A tractor attachment parks on two skids. This part joins them and carries the column on which the whole machine stands.

- The skids are rectangular tubes, 60.3 mm high, with their inner faces 307.35 mm apart.
- The column is a tube, 152.4 mm across the machine and 101.6 mm fore and aft. It stands midway between the skids, level with their tops, and is open at the bottom, so rain runs down inside it.
- Stay at least 5 mm above the ground.
- Worst load: the full weight, 3.7 kN, on one skid's toe. That point is 574 mm ahead of the column's centre and 214 mm to the side.
- Outdoor use, in mud and wet grass.
- 60 a year.

The load mostly twists this part: 3.7 kN × 574 mm = 2.1 kNm. That calls for a closed section. In a 127 × 50.8 × 4 tube the shear is 2.1 kNm / (2 × 5,756 mm² × 4 mm) = 46 MPa. The same wall left open along one side would see over 1,000 MPa. Bending beside the column adds only about 21 MPa, so S355 has plenty in hand.

The 127 mm side lies flat. With its 8 mm corners it leaves nearly 5 mm of flat in front of and behind the column for the weld. With its top level with the skids, the underside clears the ground by 9.5 mm.

The tube is sawn square to 307.35 mm, so it fits between the skids without coping. One 8 mm hole through both walls at the middle drains the column and the tube itself.

The part in build123d (millimetres):

```python
"""Crosspiece. The origin is at the tube's centre; z runs across the machine, from skid to skid, and y is up."""

from build123d import *

SKID = (120.65, 60.325, 2.5, 6)
SKID_X = 214
CROSSPIECE = (127, 50.8, 4, 8)
CROSSPIECE_L = 2 * SKID_X - SKID[0]


def section(width, height, wall, radius):
    """The section of a rectangular tube."""
    with BuildSketch() as sketch:
        RectangleRounded(width, height, radius)
        RectangleRounded(width - 2 * wall, height - 2 * wall, radius - wall, mode=Mode.SUBTRACT)
    return sketch.sketch


with BuildPart() as crosspiece:
    extrude(section(*CROSSPIECE), CROSSPIECE_L / 2, both=True)
    with Locations(Plane.XZ):
        Cylinder(4, CROSSPIECE[1] + 2, mode=Mode.SUBTRACT)  # drains it and the column

result = crosspiece.part
```
